In the middle stage of a gear motor this wheel takes power from a hardened 14-tooth pinion and passes it to its own shaft. The pinion has a normal module of 1.25, an 18 degree left-hand helix and a profile shift of +0.5; it lies 49.29 mm away, and its teeth run from 1 mm ahead of the spacer face that locates the wheel to 21.5 mm behind it, where a housing boss also begins. The shaft seat is ground to 24.045 mm and has an 8 x 7 x 16 key; the wheel turns at 174 rpm in splashed oil, carries up to 126 N m steadily and 298 N m in an emergency stop, is pushed sideways into mesh at assembly, and has to run without flank grinding (1,500 a year).

The centre distance fixes the teeth: 2 × 49.29 × cos 18° / 1.25 = 75 in all, so the wheel has 61. Its helix is right-handed, and its shift of -0.5 balances the pinion's.

An emergency stop puts 298 / 0.0401 = 7.4 kN on the teeth. The wheel is therefore case-hardened 16MnCr5, hobbed, with a 20 mm face. That face stays inside the pinion's teeth at both ends and 1.5 mm clear of the boss. At this size a solid disc is simplest to turn and harden.

The bore is ground to 24 mm after hardening, which gives 0.045 mm of interference. By estimate the fit alone holds 340 N m; the keyway is the reserve. Chamfers of 1 mm take the sharp corners off the tooth ends, where the hard case would chip; they don't guide the wheel into mesh, as it is pushed in across its axis. Lead-ins of 0.5 mm start the press fit.

The model, in FreeCAD:

```python
"""Second wheel."""

import math
import FreeCAD as App
import Part
from FreeCAD import Vector

ORIGIN, AXIS = Vector(0, 0, 0), Vector(0, 0, 1)


def polar(radius, angle):
    return Vector(radius * math.cos(math.radians(angle)), radius * math.sin(math.radians(angle)), 0)


class Gear:
    def __init__(self, module, teeth, helix, shift, width):
        self.module = module
        self.teeth = teeth
        self.helix = helix  # positive is right-handed
        self.shift = shift
        self.width = width

    @property
    def pitch_d(self):
        return self.module * self.teeth / math.cos(math.radians(self.helix))

    @property
    def tip_d(self):
        return self.pitch_d + 2 * self.module * (1 + self.shift)

    @property
    def root_d(self):
        return self.tip_d - 4.5 * self.module

    @property
    def chamfer(self):
        """On both ends of the teeth, against chipped corners."""
        return min(1, self.module)

    @property
    def twist(self):
        """Degrees by which a tooth winds on in one millimetre."""
        return math.degrees(2 * math.tan(math.radians(self.helix)) / self.pitch_d)


class Key:
    def __init__(self, width, hub_depth):
        self.width = width
        self.hub_depth = hub_depth


LEAD_IN = 0.5
PRESSURE_ANGLE, BACKLASH, ROOT_R = 20, 0.06, 0.25  # backlash and root radius in modules, on each gear
WHEEL_2 = Gear(1.25, 61, 18, -0.5, 20)
WHEEL_2_BORE = 24
WHEEL_2_KEY = Key(8, 3.3)


def turned(points):
    """A body of revolution about z, from the (diameter, z) corners of its half section."""
    corners = [Vector(d / 2, 0, z) for d, z in points]
    section = Part.Face(Part.makePolygon(corners + corners[:1]))
    return section.revolve(ORIGIN, AXIS, 360)


def tooth_outline(gear):
    """The transverse section, with a tooth on +x."""
    helix, normal = math.radians(gear.helix), math.radians(PRESSURE_ANGLE)
    pressure = math.atan(math.tan(normal) / math.cos(helix))
    base, root, tip = gear.pitch_d / 2 * math.cos(pressure), gear.root_d / 2, gear.tip_d / 2
    at_pitch = (math.pi / 2 + 2 * gear.shift * math.tan(normal) - BACKLASH) / gear.teeth

    def half_angle(r):
        roll = math.acos(min(1, base / r))
        return math.degrees(at_pitch + math.tan(pressure) - pressure - math.tan(roll) + roll)

    def spline(points):
        curve = Part.BSplineCurve()
        curve.interpolate(points)
        return curve.toShape()

    foot = root + ROOT_R * gear.module
    flank = [(r, half_angle(r)) for r in (foot + (tip - foot) * k / 7 for k in range(8))]
    flank[:0] = [(root + rise * (foot - root), half_angle(foot) + math.degrees(spread * (foot - root) / root)) for rise, spread in ((0, 0.9), (0.3, 0.3))]
    step, edges = 360 / gear.teeth, []
    for k in range(gear.teeth):
        rising = [polar(r, k * step - angle) for r, angle in flank]
        falling = [polar(r, k * step + angle) for r, angle in reversed(flank)]
        edges += [spline(rising),
                  Part.Arc(rising[-1], polar(tip, k * step), falling[0]).toShape(),
                  spline(falling),
                  Part.Arc(falling[-1], polar(root, (k + 0.5) * step), polar(root, (k + 1) * step - flank[0][1])).toShape()]
    return Part.Wire(edges)


def helical_teeth(gear):
    """A helical gear from z = 0 on, chamfered at both ends; its middle section has a tooth on +x."""
    twist = gear.twist * gear.width
    start = tooth_outline(gear)
    start.rotate(ORIGIN, AXIS, -twist / 2)

    spine = Part.Wire([Part.makeLine(ORIGIN, Vector(0, 0, gear.width))])
    guide = Part.Wire(Part.makeHelix(360 / twist * gear.width, gear.width, 1).Edges)
    sweep = Part.BRepOffsetAPI.MakePipeShell(spine)
    sweep.setAuxiliarySpine(guide, True, 0)
    sweep.add(start)
    sweep.build()
    sweep.makeSolid()
    teeth = sweep.shape()

    for end, way in ((0, 1), (gear.width, -1)):
        inner, outer, out = gear.tip_d - 2 * gear.chamfer - 1, gear.tip_d + 1, end - way / 2
        ring = turned([(inner, out), (outer, out), (outer, end + way * (gear.chamfer + 0.5))])
        # the seam of the cone lies in a gap between two teeth
        ring.rotate(ORIGIN, AXIS, 180 / gear.teeth - way * twist / 2)
        teeth = teeth.cut(ring)
    return teeth


def keyed_bore(d, key, z0, z1):
    """A bore from z0 to z1 with a lead-in at each end, and its keyway on +x."""
    bore = turned([(0, z0), (d + 2 * LEAD_IN, z0), (d, z0 + LEAD_IN), (d, z1 - LEAD_IN), (d + 2 * LEAD_IN, z1), (0, z1)])
    keyway = Part.makeBox(d / 2 + key.hub_depth, key.width, z1 - z0, Vector(0, -key.width / 2, z0))
    return bore.fuse(keyway).removeSplitter()


wheel = helical_teeth(WHEEL_2).cut(keyed_bore(WHEEL_2_BORE, WHEEL_2_KEY, 0, WHEEL_2.width))

result = wheel
Part.show(result)
```
